People pull and lift a 12 kg wheeled machine by this piece. It joins the upper ends of two upright aluminium tubes, each 10 mm deep and 20 mm wide, with their centres 136 mm apart. Take the tubes' common centre plane as datum, with heights from the level where they enter. They reach 23 mm in, and each has a 3.2 mm cross hole from front to back at 10 mm height for a 3 mm rivet.

A whole hand must fit between the tubes and close round the part. The worst pull is 250 N straight up. Where the part slides past it, a folded tripod stands 22 mm in front of the centre plane, so stay within 20 mm on that side. With the handle drawn out, the tripod's legs are 28 mm in front of that plane, and its hub, from 66 mm height up, 18 mm. It is used indoors with sweaty hands; we need 2,000 a year.

A hand needs a rounded bar, the tubes need sockets, and both come out of one ABS moulding. It is an arch with two legs, 52 mm high and about 16 mm thick. Between the legs it leaves 107 mm for the hand. Its front face lies 8 mm from the centre plane, so with the handle drawn out the fingers have 20 mm to the tripod's legs and, over the bar's front top edge, 19 mm to its hub, room for a bare finger and little more.

The bar is 23 mm deep and hollow from below, which keeps most walls near 2.5 to 3 mm. The two walls between this hollow and the sockets are 4.5 to 5 mm thick as drawn, so they cool last and can leave sink marks under the palm. Before the mould is cut, the hollow must grow from 107 to 110 mm in length, which brings them to 3 to 3.5 mm. Taken as a beam over 136 mm with all 250 N in the middle, it sees 8.5 N m and about 15 MPa, a third of what ABS bears.

Each leg takes 125 N through its rivet. On two walls of about 2.8 mm that is 125/(2 × 3 × 2.8) = 7 MPa. The holes lie 10 mm above the lower edge, so there is enough plastic under the rivet when the grip is pulled up. The outer edges are rounded to 3.5 mm for the palm. Under the bar the fingers pull on two rims only 2.8 mm wide, and square edges there would cut into them. So both edges of each rim are rounded to 1.2 mm, which leaves 0.4 mm flat between them. The outer rounds run on down the legs. The arch's sides lean 3° for the mould.

CAD program (build123d, mm):

```python
"""Grip."""

from math import acos, atan2, cos, degrees, radians, sin, tan
from build123d import *

WALL, DRAFT = 2.5, 1  # of the mouldings
COVE = WALL / 2  # the radius of their inside corners
SHUT_OFF = 3  # the lean of an open edge along which the mould's halves shut on each other
SIDES = (-1, 1)  # right, left
HANDLE_Y = 68
INNER_TUBE = (10, 20, 2.5)
GRIP_H = 52
GRIP_T = 16
GRIP_LEG = 27
GRIP_BAR = 23
GRIP_R = 26
GRIP_RIVET = 10
GRIP_RIM = 1.2  # the radius of the edges under the bar


def polar(r, angle, u=0, v=0):
    return u + r * cos(radians(angle)), v + r * sin(radians(angle))


def slope(height, angle=DRAFT):
    return height * tan(radians(angle))


def at_x(x):
    """Sketch plane (y, z) that looks to +x."""
    return Plane.YZ.offset(x)


def at_y(y):
    """Sketch plane (x, z) that looks to -y."""
    return Plane.XZ.offset(-y)


def at_z(z):
    return Plane.XY.offset(z)


def outline(corners):
    """A flat shape through corners (u, v), or (u, v, radius) where they are rounded."""
    with BuildSketch() as shape:
        Polygon(*[c[:2] for c in corners], align=None)
        for u, v, r in (c for c in corners if len(c) == 3):
            fillet(shape.vertices().sort_by_distance((u, v, 0))[0], r)
    return shape.sketch


def belt(circles, less=0):
    """The shape inside a belt laid anticlockwise round circles (u, v, radius); a negative radius makes a hollow. less moves it inward."""
    rings, spans = [(Vector(u, v), r - less) for u, v, r in circles], []
    for (a, ra), (b, rb) in zip(rings, rings[1:] + rings[:1]):
        out = Vector(*polar(1, degrees(atan2((b - a).Y, (b - a).X) - acos((ra - rb) / (b - a).length))))
        spans.append((a + out * ra, b + out * rb))
    with BuildSketch() as shape:
        with BuildLine():
            for (start, end), (onward, _) in zip(spans, spans[1:] + spans[:1]):
                Line(start, end)
                if (onward - end).length > 1e-6:
                    TangentArc(end, onward, tangent=end - start)
        make_face()
    return shape.sketch


def between(low, high):
    """The solid with straight sides between two placed shapes."""
    return Solid.make_loft([low.face().outer_wire(), high.face().outer_wire()], ruled=True)


def drafted(circles, z0, z1, less=0, angle=DRAFT):
    """A belt shape at z0 that narrows toward z1."""
    return between(at_z(z0) * belt(circles, less), at_z(z1) * belt(circles, less + slope(abs(z1 - z0), angle)))


def corners(u0, u1, v0, v1, r):
    """The circles whose belt is a rounded rectangle."""
    return [(u0 + r, v0 + r, r), (u1 - r, v0 + r, r), (u1 - r, v1 - r, r), (u0 + r, v1 - r, r)]


def centred(u, v, r, at=(0, 0)):
    return corners(at[0] - u / 2, at[0] + u / 2, at[1] - v / 2, at[1] + v / 2, r)


def creases(shape):
    """The edges at which two faces of a shape meet at more than 50 degrees."""
    normals = {}
    for face in shape.faces():
        for edge in face.edges():
            normals.setdefault(edge, []).append(face.normal_at(edge @ 0.5))
    return ShapeList(edge for edge, ways in normals.items() if ways[0].get_angle(ways[-1]) > 50)


def peg(at, way, length, d, draft=0):
    """A round boss or hole from a point along a direction, narrowing by its draft."""
    plane = Plane(at, z_dir=way)
    return Solid.make_cone(d / 2, d / 2 - slope(length, draft), length, plane) if draft else Solid.make_cylinder(d / 2, length, plane)


X = Vector(1, 0, 0)


def grip_arch(more=0):
    reach, top = HANDLE_Y - GRIP_LEG / 2 - 0.9 + more, GRIP_H - GRIP_BAR + more
    foot = reach + slope(top + 5, SHUT_OFF)
    return Solid.extrude((at_x(-50) * outline([(-foot, -5), (foot, -5), (reach, top, 12), (-reach, top, 12)])).face(), X * 100)


def grip_holes(out=0):
    return [peg((-9 - out, side * HANDLE_Y, GRIP_RIVET), X, 18 + out, 3.2) for side in SIDES]


def grip_crown(wall=0):
    reach, r = HANDLE_Y + GRIP_LEG / 2 - wall, GRIP_R - wall
    return Solid.extrude((at_x(-20) * outline([(-reach - 0.3, -5), (reach + 0.3, -5), (reach - 0.7, GRIP_H - wall, r), (0.7 - reach, GRIP_H - wall, r)])).face(), X * 40)


def grip_room(less=0):
    """Two sockets for the tubes, and the channel under the bar."""
    with BuildPart() as room:
        for plan in (*(centred(*INNER_TUBE, (0, side * HANDLE_Y)) for side in SIDES), centred(INNER_TUBE[0], 2 * HANDLE_Y - INNER_TUBE[1] - 9, 2)):
            add(drafted(plan, -1, GRIP_H, less - 0.3, 0.6))
        add(grip_crown(WALL + less), mode=Mode.INTERSECT)
        if not less:
            fillet(creases(room).filter_by_position(Axis.Z, 0, GRIP_H), COVE)
    return room.part


with BuildPart() as grip:
    add(grip_crown())
    half = GRIP_T / 2 + slope(GRIP_RIVET, 0.6)
    extrude(at_y(100) * outline([(-half, 0), (half, 0), (half - slope(60, 0.6), 60), (slope(60, 0.6) - half, 60)]), 200, mode=Mode.INTERSECT)
    fillet([e for e in grip.edges() if e.center().Z > 1 and abs(e.center().X) > 1], 3.5)
    add([grip_arch(), grip_room()], mode=Mode.SUBTRACT)
    fillet([e for e in grip.edges() if abs(e.center().Z - GRIP_H + GRIP_BAR) < 0.01 and e.length > GRIP_T], GRIP_RIM)  # both edges of the two rims on which the fingers pull
    add(grip_holes(), mode=Mode.SUBTRACT)

result = grip.part
```
